- One step of a walking toy's gear train, turning freely on a fixed 3 mm steel rod.
- Datum: the rod's axis, with Z along it. The case's walls are at Z = -8 and 8. A boss may be raised on the wall at +8 to carry the gear's end.
- Driven by a 10-tooth pinion of module 0.5, 11.5 mm away, whose teeth run from Z = 1 to 6.4. The ratio must be 3.6:1. The same gear has a wheel from Z = -1 to 1, whose tips reach 7.8 mm from its axis.
- Drives a 35-tooth gear, also 11.5 mm away, with teeth from Z = -7.6 to -4.9.
- That gear's shaft is 3.6 mm thick, and carries a 7.5 mm collar up to Z = 3.6.
- Pressure angle 20 degrees. Pinions are shifted outward by 0.45 modules and wheels inward by as much.
- Load: the driven gear slips at 0.12 N·m. About 190 rpm, greased.
- 100,000 a year.

The two distances fix the teeth. The driving side needs 36, and 11.5 mm to a 35-tooth gear leaves 11 for the pinion. Without the outward shift, 11 teeth would be undercut.

At slip the pinion carries 0.12/0.00875 = 13.7 N over 2.7 mm of width. With a form factor of 0.35 that is 13.7/(2.7 × 0.5 × 0.35) = 29 MPa, which moulded acetal stands. It also runs well on the greased rod, in a 3.1 mm bore.

The wheel's tips reach 9.3 mm, so they pass the shaft by 0.4 mm but would strike its collar. The wheel is therefore 2 mm thick and lies from Z = 4 to 6, just past the collar.

A hub of about 7 mm joins it to the pinion, which runs from -3.2 to -7.8. The driving gear's wheel comes within 11.5 - 7.8 = 3.7 mm of the rod's axis and clears the hub by 0.2 mm, so the hub can't be thicker. The gear ends flat in the wheel's side at Z = 6. It is gated on that face, outside the case's boss, so the scar rubs on nothing.

The part in build123d (millimetres):

```python
"""Third gear. Idles on the hip rod."""

import math
from build123d import *

def tan(degrees):
    return math.tan(math.radians(degrees))


def polar(r, degrees, about=(0, 0)):
    return (about[0] + r * math.cos(math.radians(degrees)), about[1] + r * math.sin(math.radians(degrees)))


CLOSE = 0.1  # bearings of the gears and pivots of the legs, greased
PLAY = 0.2  # between mouldings that move
MODULE, SHIFT, BACKLASH = 0.5, 0.45, 0.08
PINION_TIP = 0.9
WHEEL_TIP = 1.05
THIRD_TEETH = 36
THIRD_PINION = 11
CASE_IN = 8
HUB_END = CASE_IN - PLAY
THIRD_TOP = 6
HIP_ROD_D = 3


def footing(at, z0, z1):
    return Plane((*at[:2], z0), x_dir=(1, 0, 0), z_dir=(0, 0, math.copysign(1, z1 - z0)))


def post(at, d, z0, z1, draft=0.0):
    """A round of diameter d at z0 that widens by its draft toward z1."""
    foot, high = footing(at, z0, z1), abs(z1 - z0)
    return Solid.make_cone(d / 2, d / 2 + high * tan(draft), high, foot) if draft else Solid.make_cylinder(d / 2, high, foot)


def half_tooth(teeth, shift, r):
    """Half the angle, in radians, of an involute tooth at radius r."""
    involute, pressure = lambda a: math.tan(a) - a, math.radians(20)
    base = MODULE * teeth / 2 * math.cos(pressure)
    thick = MODULE * (math.pi / 2 + 2 * shift * math.tan(pressure)) - BACKLASH / 2
    return thick / (MODULE * teeth) + involute(pressure) - involute(math.acos(min(base / r, 1)))


def spur(teeth, shift, addendum=None):
    """A spur gear's outline, with a tooth on +X; pinions are shifted outward, wheels inward."""
    pitch = MODULE * teeth / 2
    root, tip = pitch + MODULE * (shift - 1.25), pitch + MODULE * (shift + (addendum or (PINION_TIP if shift > 0 else WHEEL_TIP)))
    start = max(root, pitch * math.cos(math.radians(20)))
    start = start if start - root > 0.05 else root
    edges = []
    for k in range(teeth):
        at = lambda r, s, k=k: polar(r, 360 * k / teeth + s * math.degrees(half_tooth(teeth, shift, r)))
        for s in (-1, 1):
            edges.append(Edge.make_three_point_arc(at(start, s), at((start + tip) / 2, s), at(tip, s)))
            if start > root:
                edges.append(Edge.make_line(at(root, s), at(start, s)))
        edges += [Edge.make_line(at(tip, -1), at(tip, 1)), Edge.make_line(at(root, 1), at(root, -1, k + 1))]
    face = Face(Wire(edges))
    return face if face.normal_at().Z > 0 else -face


with BuildPart() as gear:
    extrude(Plane.XY.offset(THIRD_TOP) * spur(THIRD_TEETH, -SHIFT), amount=-2)
    add(post((0, 0), 6.9, -3.2, 4.5, 0.6))
    extrude(Plane.XY.offset(-HUB_END) * spur(THIRD_PINION, SHIFT), amount=HUB_END - 3.2)
    Hole((HIP_ROD_D + CLOSE) / 2)

result = gear.part
```
